- Insulates two neighbouring copper bars of a commutator. Between brushes, 90 V is spread over 16 gaps: 5.6 V each on average.
- Bars, measured from the shaft's axis and their rear ends: 34 mm long, with flat, parallel flanks 0.8 mm apart. The flanks begin at 24.5 mm radius. They end at 28 mm on the first 29 mm of length, which is the brush track, and at 30.5 mm on the last 5 mm, where the coil ends are fused in.
- Inside 24.5 mm the bars narrow to dovetails, and phenolic is moulded round these under pressure. It must not rise between the bars.
- Carbon brushes slide over the track at 5 m/s. They must touch copper only, also as the copper wears.
- Heat: the electrode that fuses the coil ends works right beside it.
- 32 gaps a motor, 96,000 pieces a year.

The gap has parallel sides, so a flat piece of 0.8 mm sheet fills it. Segment mica bears the heat of the fusing electrode and doesn't shrink away from the copper.

Its outline does the rest:

- **Under the track** it stops at 27.2 mm radius, 0.8 mm below the copper. Mica wears more slowly than copper; if flush, it would soon stand proud and lift the brushes.
- **Between the risers** it goes up to their full 30.5 mm, since no brush runs there and the fused joints need to be kept apart.
- **Inward** it reaches 24 mm radius, 0.5 mm past the bars' shoulders. That closes the gap against the phenolic, which then sets round the mica's foot.

A steel-rule die cuts the whole outline, with the step, in one stroke. The recess under the track is so already there when the commutator is assembled, and 32 grooves needn't be sawn afterwards.

The part in FreeCAD (millimetres):

```python
"""Mica. Lies between two bars, undercut along the brush track."""

import FreeCAD as App
import Part
from FreeCAD import Vector

COMM_D = 56
BAR_L = 34
BAR_GAP = 0.8
TRACK_L = 29
RISER_D = 61
MICA_R = 24
UNDERCUT = 0.8

profile = Part.makePolygon([
    Vector(MICA_R, 0, 0),
    Vector(COMM_D / 2 - UNDERCUT, 0, 0),
    Vector(COMM_D / 2 - UNDERCUT, TRACK_L, 0),
    Vector(RISER_D / 2, TRACK_L, 0),
    Vector(RISER_D / 2, BAR_L, 0),
    Vector(MICA_R, BAR_L, 0),
    Vector(MICA_R, 0, 0),
])
mica = Part.Face(profile).extrude(Vector(0, 0, BAR_GAP))

result = mica
Part.show(result)
```
